Keep a 608 ball bearing in its seat, please. The bearing (22 mm outside, 7 mm wide) supports a worm that rolls a glider's battery. It sits flush in the face of an aluminium bracket, and nothing yet stops it from coming out.

Datum: the bearing's centre on that face. The bracket has two M3 threads, 15 mm to either side. 13 mm below each thread is a 5.5 mm hole, through which a 3 mm key tightens a screw of the motor once the bearing is secured; both holes must stay open. The worm's shaft end stands out of the face through the bearing, with a circlip on it; both turn, and sweep a radius of 7 mm. When the drive pushes with its rated torque, the worm presses the bearing outward with 240 N; a stall could double that unless the motor's current is limited. The space is dry, and reached only when the hull is opened. Two a year.

Only the outer ring may be touched, since the inner ring and circlip turn. An 18 mm hole clears the 7 mm sweep by 2 mm and still laps 2 mm over the ring's edge all round.

A flat plate does this, laser-cut from 3 mm 6061-T6 with no further machining. It measures 38 x 26 mm with fully round ends, and has two 3.4 mm holes for the M3 screws.

The round ends keep the motor's screws within reach. With 5 mm corners the lower edge would run across the middle of both key holes, and the 2.75 mm left open wouldn't pass a 3 mm key. Rounded to a radius of 13 mm, the edge passes 2.8 mm from each hole's axis. That is just outside the hole, and the key needs only 1.7 mm.

The weakest section is beside the big hole, where 2 × 4 mm of width is left. Each screw carries 120 N. Between the screw and the middle of its half of the ring the lever is 15 - 6.4 = 8.6 mm. That gives 1,030 N mm on a section modulus of 12 mm³, or about 86 MPa, against a yield near 240. A stall at twice the rated torque gives about 170 MPa, so the plate holds without a current limit, and none is promised. That is why it is 3 mm thick: 2 mm sheet has a section modulus of 5.3 mm³, and a stall would bend it at about 390 MPa.

The model, in build123d:

```python
"""Worm bearing cap."""

from build123d import *

CLEAR = {3: 3.4, 4: 4.5, 5: 5.5, 6: 6.6, 8: 9}  # ISO 273, medium


def pair(half_x, about=(0, 0)):
    return [(about[0] - half_x, about[1]), (about[0] + half_x, about[1])]


CAP_PLATE_T = 3  # carries the worm's push in a stall
WORM_BEARING = (8, 22, 7)
WORM_CAP_SCREW = 15


def rounds(spots, d, mode=Mode.SUBTRACT):
    """Circles in the sketch that is being drawn."""
    with Locations(*spots):
        Circle(d / 2, mode=mode)


with BuildPart() as cap:
    with BuildSketch():
        SlotOverall(2 * WORM_CAP_SCREW + 8, 26)  # its round ends leave the key holes open
        Circle(WORM_BEARING[1] / 2 - 2, mode=Mode.SUBTRACT)
        rounds(pair(WORM_CAP_SCREW), CLEAR[3])
    extrude(amount=CAP_PLATE_T)

result = cap.part
```
